Design the weak link of a crawler's track drive: a pin straight through hub and shaft. The shaft is 12 mm thick, and the hub's boss round it is 20 mm. The sprocket's 20.2 mm bore slides over the boss afterwards and closes both ends of the hole. We'll drill the holes to suit your pin, up to 6 mm.

It must carry 2 N m all day and 4 N m in a stall. In a sudden jam it has to break well before the gear teeth, which we reckon fail at about 13 N m. It lives in sea water. Customers will replace it on the beach with hand tools. The crawlers take ten a year, plus spares.

The pin is cut at two places, 12 mm apart. At 4 N m each section carries 4 / 0.012 = 333 N.

In acetal, which doesn't corrode or seize in the hole, a 4 mm pin is then stressed to 333 / 12.57 = 26.5 MPa. With a shear strength of about 55 MPa it breaks near 8 N m, twice the stall and well under the gears. A 3 mm pin would break at 4.7 N m, too close to a stall. A 5 mm one would hold until 13 N m, when the teeth go too. The grade of rod shifts these figures, so each batch should be tried.

It is a plain piece sawn from ground rod, 19 mm long. Each end stays 0.5 mm inside the boss, so the sprocket slides over it and keeps it in.

The model, in CadQuery:

```python
"""Shear pin. Acetal, through hub and shaft, and kept in by the sprocket. It carries the torque to which the controller holds a stall.

The shock of a sudden jam shears it before the gears or their housing give way. The hub then runs free behind its clip."""

import cadquery as cq

SHEAR_PIN_D = 4
SHEAR_PIN_L = 19

pin = cq.Workplane("XY").circle(SHEAR_PIN_D / 2).extrude(SHEAR_PIN_L)

result = pin
```
